- The core of a small drone's rear leg: it carries the rubber foot and passes each landing up into the leg.
- All heights are from the ground, in mm.
- Leg: a shell open over 152° toward the body, so this part is seen from there. Its bore is about 12 up to 13 high, then 11.1 up to a flat floor at 15.
- A 1.4 thread-forming screw comes down through the centre of that floor and reaches 4 below it.
- Foot: 8 across and 2 thick, standing on the ground.
- Load: 12 N upward in a hard landing.
- Indoor use, with a surface to match the painted leg.
- Number needed: 100,000 a year.

Nothing but the foot hangs on this part, so it can be a plain round cup, moulded in ABS and painted like the leg.

Its collar is 10.8 mm across at the top, which leaves about 0.15 mm all round in the 11.1 mm bore and centres it. Below 11.4 mm it steps in to 10 mm, so it stands clear of the leg's shell and shows as a separate core.

It is hollow from above, with a wall and floor of about 0.9 mm (1.3 mm at the collar), so there is no thick section to leave sink marks on the visible side. The post in the middle takes the screw in a pilot 4.8 mm deep.

Post and rim both end at the leg's floor. A landing therefore goes straight up as compression: even on the 6.6 mm² of the post's top alone, 12 N is 1.8 MPa.

A recess 8.3 mm wide and 0.5 mm deep locates the foot, which leaves 1.5 mm of rubber showing.

The part in CadQuery (millimetres):

```python
"""Rear leg insert."""

import math
import cadquery as cq

DRAFT = math.tan(math.radians(0.7))
PILOT_D = 1.1
POST_D = 3.4
LEG_FLOOR_Z, INSERT_Z, FOOT_D, FOOT_H = 15, 1.5, 8, 2
CORE_R = 5
CORE_STEP_Z = 11.4


def turn(profile):
    """A profile (r, z) revolved about the upright axis."""
    return cq.Workplane("XZ").polyline(profile).close().revolve(360, (0, 0), (0, 1))


def boss(d, z0, z1, draft=DRAFT):
    """A round boss of diameter d at z0, narrowing toward z1."""
    return turn([(0, z0), (d / 2, z0), (d / 2 - draft * abs(z1 - z0), z1), (0, z1)])


def hole(d, z0, z1, draft=0, lead=0):
    """A hole from z0 to z1, with a lead-in at z0."""
    down = math.copysign(lead, z1 - z0)
    return turn([(0, z0), (d / 2 + lead, z0), *([(d / 2, z0 + down)] if lead else []), (d / 2 - draft * abs(z1 - z0), z1), (0, z1)])


def pilot(z0, z1):
    return hole(PILOT_D + 0.04, z0, z1, DRAFT, lead=0.2)


def insert_boss(body):
    """An insert's screw boss and the seat of its foot"""
    return (
        body
        .union(boss(POST_D + 0.2, FOOT_H, LEG_FLOOR_Z))
        .cut(pilot(LEG_FLOOR_Z, LEG_FLOOR_Z - 4.8))
        .cut(hole(FOOT_D + 0.3, INSERT_Z, FOOT_H))
    )


def make_rear_leg_insert():
    r, step = CORE_R, CORE_STEP_Z
    body = turn([(0, INSERT_Z), (r - 0.4, INSERT_Z), (r - 0.13, INSERT_Z + 0.4), (r, step), (r + 0.35, step), (r + 0.4, LEG_FLOOR_Z), (0, LEG_FLOOR_Z)])
    body = body.cut(hole(2 * r - 1.8, LEG_FLOOR_Z, FOOT_H + 0.9, DRAFT))
    return insert_boss(body)


result = make_rear_leg_insert()
```
